The power box on a motor's side needs a seal against the flat housing face, good for IP67 at 100 to 120 C. If it can also keep the leads off the metal edge where they come out, we save a piece.

From the box's centre, with x toward the motor's rear: the foot is 60 mm in x by 56 mm in y, with 3.2 mm walls and a corner column round each M3 screw; the screws are on 47 by 44. A rim 1 mm wide round its edge stands 1.2 mm proud and lands on the housing.

The leads leave the housing through a slot 7 mm wide in x and 38 long, centred at x = 21.5. The three leads are 2.5 mm thick and lie at x = 22.1, y = -14.6, -0.9 and 12.8. An earth terminal at (-13, -18) must touch bare metal, and a dowel sits at (-4, 0). One per motor, 10,000 motors a year.

Ordinary nitrile is at its limit at 100 C, so the sheet is HNBR, 1.5 mm thick. The rim stops it at 1.2 mm, a squeeze of a fifth. A flat shape in this number comes off a steel-rule die.

The outer edge is 1.25 mm in from the foot's, just inside the rim, so the rubber is not pinched under metal. Along three sides it is a strip about 2 mm wide under the box's wall, widening round the columns, with 3.4 mm holes for the screws.

On the fourth side the sheet carries on across the slot and ends at x = 16, 2 mm past the slot's edge. Three 3 mm holes there hold the leads in the slot's opening, at least 1.4 mm from its long edges. They need not seal, as the slot opens inside the box.

The rest of the middle is one window, which bares the earth terminal's seat and the dowel.

The model, in CadQuery:

```python
"""Box gasket."""

import math
import cadquery as cq

GASKET_T = 1.5
GASKET_INSET = 1.25
M3_CLEAR = 3.4
BOX_Z = -128
BOX_BASE = (60, 56)
BOX_PITCH = (47, 44)
BOX_WALL = 3.2
BOX_COLUMN_R = 3.9
LEAD_SLOT_Z, LEAD_SLOT = -149.5, (7, 38)
GROMMET_EDGE = LEAD_SLOT_Z + LEAD_SLOT[0] / 2 + 2
STACK_L = 100
STACK_FRONT = -32
STACK_MID = STACK_FRONT - STACK_L / 2
BOBBIN_REAR = 59
BOARD_T = 1.6
LINK_Z = STACK_MID - BOBBIN_REAR
LEAD_R = 53
LEAD_ANGLES = {"V": -16, "U": -1, "W": 14}
LEAD_D = 2.5
LEAD_BEND = 3 * LEAD_D
LEAD_Z = LINK_Z - BOARD_T - LEAD_BEND  # where the leads pass the housing's wall


def turn(point, angle):
    c, s = math.cos(math.radians(angle)), math.sin(math.radians(angle))
    return (point[0] * c - point[1] * s, point[0] * s + point[1] * c, *point[2:])


def four(x, y):
    return [(x, y), (-x, y), (-x, -y), (x, -y)]


BOX_SCREWS = four(BOX_PITCH[0] / 2, BOX_PITCH[1] / 2)
LEAD_PADS = {phase: turn((LEAD_R, 0), a) for phase, a in LEAD_ANGLES.items()}


def box_room(column):
    """The inside of the power box at its foot: a column stands in each corner."""
    x, y = BOX_BASE[0] / 2 - BOX_WALL, BOX_BASE[1] / 2 - BOX_WALL
    u, v = BOX_PITCH[0] / 2 - column, BOX_PITCH[1] / 2 - column
    quarter = [(x, v), (u, v), (u, y)]
    half = [*quarter, *((-a, b) for a, b in reversed(quarter))]
    return (
        cq.Workplane("XY")
        .polyline([*half, *((a, -b) for a, b in reversed(half))])
        .close()
        .extrude(GASKET_T)
        .edges("|Z and (not (<X or >X or <Y or >Y))")
        .fillet(column)
        .edges("|Z and (<X or >X or <Y or >Y)")
        .fillet(2)
    )


def box_foot(less=0.0):
    return (
        cq.Workplane("XY")
        .rect(BOX_BASE[0] - 2 * less, BOX_BASE[1] - 2 * less)
        .extrude(GASKET_T)
        .edges("|Z")
        .fillet(3.5 - less)
    )


def box_gasket():
    """It also spans the lead slot, as the grommet of the three leads; a window bares the earth lug and the dowel."""
    grommet = (
        cq.Workplane("XY")
        .box(*BOX_BASE, GASKET_T, centered=(False, True, False))
        .translate((BOX_Z - GROMMET_EDGE, 0, 0))
    )
    window = box_room(BOX_COLUMN_R + 0.5).cut(grommet).edges("|Z and >X").fillet(2)
    screws = cq.Workplane("XY").pushPoints(BOX_SCREWS).circle(M3_CLEAR / 2).extrude(GASKET_T)
    leads = (
        cq.Workplane("XY")
        .pushPoints([(BOX_Z - LEAD_Z, y) for _, y in LEAD_PADS.values()])
        .circle(LEAD_D / 2 + 0.25)
        .extrude(GASKET_T)
    )
    return box_foot(GASKET_INSET).cut(window).cut(screws).cut(leads)


result = box_gasket()
```
